Needed: the first gear in a robot's wrist drive, with its shaft. Distances run forward from the front face of its bearings.
- Bearings: a matched pair, bore 20 mm, from −24 to 0. Their inner rings must be clamped together; an M20 × 1 locknut is available.
- Driven wheel: module 2, 63 teeth, from +28 to +46, with its axis 83 mm away.
- Another wheel, 130 mm across, turns on that same axis from +6 to +24 and must not be touched.
- Behind: a seal lip for an 18 mm shaft between −38 and −31, then a coupling hub from −76 to −49 with an 18 mm bore and a 6 mm keyway.
- Torque 15.4 N m peak, at up to 6,600 rpm, in oil.
- 1,000 a year.

An 83 mm centre distance at module 2 needs 83 teeth in all, so the pinion has 20. At that size its teeth are cut straight onto the shaft, which saves a joint that could run out.

The gear is 20 mm wide and overlaps the wheel by 1 mm at each side. Between gear and bearings the neck is 26 mm thick. The other wheel's teeth come within 18 mm of this axis, so 5 mm stay free, and the neck's end is the shoulder against which the locknut clamps the bearings. Behind the thread the shaft steps down to 18 mm for seal and coupling.

Peak torque puts 15.4 / 0.020 = 770 N on the teeth, or about 67 MPa at their roots. Speed matters more: the teeth run at nearly 14 m/s. The shaft is therefore turned and hobbed from 16MnCr5, case-hardened, and ground on its bearing journal, its flanks and its 18 mm tail. Under the seal's lip it is ground without feed, since spiral marks would pump oil out. The thread is covered during carburising, as so fine a thread would turn brittle.

The part in CadQuery (millimetres):

```python
"""A4 pinion. Its axis is z, with +z forward; the front face of its bearings is at z = -390."""

import math
import cadquery as cq

PRESS = 0.01
LEAD_IN = 0.8


def steps(start, *lengths, edge=LEAD_IN):
    """The (radius, height) line of a stepped shaft from (diameter, end) pairs, with both ends chamfered."""
    line = []
    for d, end in lengths:
        line += [(d / 2, start), (d / 2, end)]
        start = end
    (r0, z0), (r1, z1) = line[0], line[-1]
    return [(r0 - edge, z0), (r0, z0 + edge), *line[1:-1], (r1, z1 - edge), (r1 - edge, z1)]


def turned(outside):
    """Revolves the solid inside such a line."""
    profile = [(0, outside[0][1]), *outside, (0, outside[-1][1])]
    return cq.Workplane("XZ").polyline(profile).close().revolve(360, (0, 0, 0), (0, 1, 0))


BACKLASH = 0.12
KEYS = {18: (6, 6, 3.5)}
KEY_LENGTH = 14


def flank(module, teeth, radii):
    """Half the angle that an involute tooth spans at each radius."""
    pitch, angle = module * teeth / 2, math.radians(20)
    involute = lambda a: math.tan(a) - a
    at_pitch = (math.pi * module / 2 - BACKLASH) / (2 * pitch) + involute(angle)
    return [(r, at_pitch - involute(math.acos(min(1, pitch * math.cos(angle) / r)))) for r in radii]


def toothed(module, teeth, start):
    """The section of a spur gear at a height, with a tooth on +x."""
    root, tip = module * (teeth / 2 - 1.25), module * (teeth / 2 + 1)
    foot = max(root, module * teeth / 2 * math.cos(math.radians(20)))
    side = flank(module, teeth, [foot, (foot + tip) / 2, tip])
    half = side[0][1]
    spot = lambda r, a: (r * math.cos(a), r * math.sin(a))
    section = cq.Workplane("XY", origin=(0, 0, start)).moveTo(*spot(root, -half))
    for k in range(teeth):
        a = 2 * math.pi * k / teeth
        up, down = [spot(r, a - h) for r, h in side], [spot(r, a + h) for r, h in side[::-1]]
        if k > 0:
            section = section.lineTo(*spot(root, a - half))
        section = (
            section.lineTo(*up[0])
            .threePointArc(up[1], up[2])
            .lineTo(*down[0])
            .threePointArc(down[1], down[2])
            .lineTo(*spot(root, a + half))
        )
    return section.close()


def key_bed(d, z):
    """The floor of a keyway on a shaft's +x side, with its own x along the shaft."""
    return cq.Plane(origin=(d / 2 - KEYS[d][2], 0, z), xDir=(0, 0, 1), normal=(1, 0, 0))


def key(d, z, length=KEY_LENGTH):
    """A fitted key or, cut, its keyway."""
    return cq.Workplane(key_bed(d, z)).slot2D(length, KEYS[d][0]).extrude(KEYS[d][1])


WRIST_MODULE = 2
WRIST_PINION_TEETH = 20
ROOT_FLOOR = -390


def hob(module, teeth, start, end):
    """The flanks are ground to ISO 1328 grade 6 after hardening, for 15 m/s. The shop has no tooth grinder: it leaves stock on them, and a gear shop grinds them."""
    ring = cq.Workplane("XY", origin=(0, 0, start)).circle(module * (teeth + 3) / 2).extrude(end - start)
    return ring.cut(toothed(module, teeth, start).extrude(end - start))


PINION_TAIL = -466
WHEEL_AT = -362
WHEEL_WIDTH = 18
PINION_NUT = ROOT_FLOOR - 30  # it clamps the inner rings of a matched pair, back to back, to their light preload
PINION_THREAD = (PINION_NUT - 0.5, PINION_NUT + 5.5)

outside = steps(
    PINION_TAIL,
    (18 - PRESS, PINION_THREAD[0]),
    (20, PINION_THREAD[1]),
    (18.4, PINION_THREAD[1] + 3),
    (20 + PRESS, ROOT_FLOOR),
    (26, WHEEL_AT - 1),
    (WRIST_MODULE * (WRIST_PINION_TEETH + 2), WHEEL_AT + WHEEL_WIDTH + 1),
)

result = (
    turned(outside)
    .cut(key(18, PINION_TAIL + 13))
    .cut(hob(WRIST_MODULE, WRIST_PINION_TEETH, WHEEL_AT - 1, outside[-1][1]))
)
```
